A robot's turntable is driven by an 18-tooth pinion (module 1, profile shift +0.4) at 63 mm centres, and its 108-tooth ring gear (shift −0.4) leaves 0.12 mm of play at the pitch circle. We need a second gear under the ring gear that springs turn against it, so that the pair grips the pinion with 5.5 N·m.

It turns on an aluminium journal of 69.88 mm, in 3.2 mm of height between the ring gear's underside and a retaining ring. Six springs, 4 mm across and 12 mm long when fitted, push with 20.4 N each. They lie half in pockets of the ring gear, centred on a 90 mm circle at 30° from the middle of one of its teeth and every 60° on, each 12.3 mm long, 4.2 wide and 2.1 deep. The gears run in grease at 10 to 40 °C; 200 are needed a year.

The teeth copy the ring gear's: module 1, 108 teeth, shift −0.4, thinned by 0.06 mm. They carry only the springs' torque, 5.5 / 0.054 = 102 N, so I use 42CrMo4, hobbed, with just the teeth induction-hardened. That distorts a thin disc less than hardening it all through.

The gear is 3 mm thick, which leaves 0.2 mm of float. Its bore is ground to 70 mm, so 0.12 mm of play keeps it free when the aluminium journal grows warm. The upper mouth has a 0.5 mm lead-in, because that side goes on first.

Six pockets match the ring gear's but lead them by 0.5°. Taking up the play uses 0.12 / 54 rad, or 0.13°. The other 0.37° at 45 mm radius shortens the common pocket by 0.3 mm, from 12.3 to the springs' 12 mm. A cross slot at each pocket end moves the cutter's corner radii aside, so the springs seat flat. The pockets' floor is 0.9 mm.

The part in build123d (millimetres):

```python
"""Lash gear. z counts up from the underside of the robot's base; the ring gear's underside is at 57.7, and this gear is drawn 0.05 below it."""

from math import acos, cos, pi, radians, sin, tan
from build123d import *

LEAD = 0.5


def polar(r, angle):
    return r * cos(radians(angle)), r * sin(radians(angle))


BASE_TOP = 72
TABLE_BEARING = (100, 116, 8)  # crossed rollers
NIP = 0.2  # the turntable bearing's rings stand this proud of their seats
BEARING_TOP = BASE_TOP + NIP
BEARING_UNDER = BEARING_TOP - TABLE_BEARING[2]
TABLE_SKIRT = 70
GEAR_MODULE = 1
GEAR_TEETH = 108
GEAR_BACKLASH = 0.06
GEAR_SHIFT = 0.4  # profile shift, plus on the pinion and minus on the table's gears
GEAR_WIDTH = 6
GEAR_TOP = BEARING_UNDER - 0.5
GEAR_UNDER = GEAR_TOP - GEAR_WIDTH
LASH_WIDTH, LASH_FLOAT = 3, 0.05
LASH_TOP = GEAR_UNDER - LASH_FLOAT
LASH_UNDER = LASH_TOP - LASH_WIDTH
LASH_CIRCLE, LASH_COUNT, LASH_FIRST, LASH_SET = 90, 6, 30, 0.5  # the lash gear's pockets lead the ring gear's by LASH_SET degrees
LASH_POCKET, LASH_RELIEF = (12.3, 4.2, 2.1), (2.2, 6.6)  # length, width, depth; the slot across each end that leaves its seat flat
PLANES = {"X": Plane.YZ, "Y": Plane.ZX, "Z": Plane.XY}


def cylinders(axis, points, d, start, end, mode=Mode.ADD):
    with Locations(PLANES[axis].offset((start + end) / 2)), Locations(*points):
        Cylinder(d / 2, abs(end - start), mode=mode)


def drill(axis, points, d, start, end):
    cylinders(axis, points, d, start, end, Mode.SUBTRACT)


def seat(axis, point, d, start, end, lead=LEAD):
    """A bore with a lead-in at its mouth."""
    drill(axis, [point], d, start, end)
    way = 1 if end > start else -1
    with Locations(PLANES[axis].offset(start + way * lead / 2)), Locations(point):
        Cone(*(d / 2 + lead, d / 2)[::way], lead, mode=Mode.SUBTRACT)


def teeth(module, count, backlash, start, end, shift=0):
    """An involute spur gear, 20 degrees, with a tooth on +x."""
    pitch_r = module * count / 2
    datum_r, thick = pitch_r + shift * module, module * (pi / 2 + 2 * shift * tan(radians(20))) - backlash
    base_r, root_r, tip_r = pitch_r * cos(radians(20)), datum_r - 1.25 * module, datum_r + module
    involute = lambda r: tan(acos(min(base_r / r, 1))) - acos(min(base_r / r, 1))
    half = lambda r: (thick / (2 * pitch_r) + involute(pitch_r) - involute(r)) * 180 / pi
    with BuildSketch(Plane.XY.offset(start)) as gear:
        with BuildLine():
            for i in range(count):
                middle, low_r = 360 * i / count, max(base_r, root_r)
                for side in (-1, 1):
                    ThreePointArc(*(polar(r, middle + side * half(r)) for r in (low_r, datum_r, tip_r)))
                    if low_r > root_r:
                        Line(*(polar(r, middle + side * half(r)) for r in (root_r, low_r)))
                Line(polar(tip_r, middle - half(tip_r)), polar(tip_r, middle + half(tip_r)))
                Line(polar(root_r, middle + half(root_r)), polar(root_r, middle + 360 / count - half(root_r)))
        make_face()
    extrude(gear.sketch, end - start, (0, 0, 1))


def spring_pockets(face, way, first):
    """Each spring lies half in the ring gear and half in the lash gear."""
    length, width, depth = LASH_POCKET
    relief, span = LASH_RELIEF
    with BuildSketch(Plane.XY.offset(face)) as pockets:
        with PolarLocations(LASH_CIRCLE / 2, LASH_COUNT, first):
            Rectangle(width, length)
            with Locations((0, (length - relief) / 2), (0, (relief - length) / 2)):
                SlotOverall(span, relief)
    extrude(pockets.sketch, depth, (0, 0, way), mode=Mode.SUBTRACT)


with BuildPart() as gear:
    teeth(GEAR_MODULE, GEAR_TEETH, GEAR_BACKLASH, LASH_UNDER, LASH_TOP, -GEAR_SHIFT)
    seat("Z", (0, 0), TABLE_SKIRT, LASH_TOP, LASH_UNDER)
    spring_pockets(LASH_TOP, -1, LASH_FIRST + LASH_SET)

result = gear.part
```
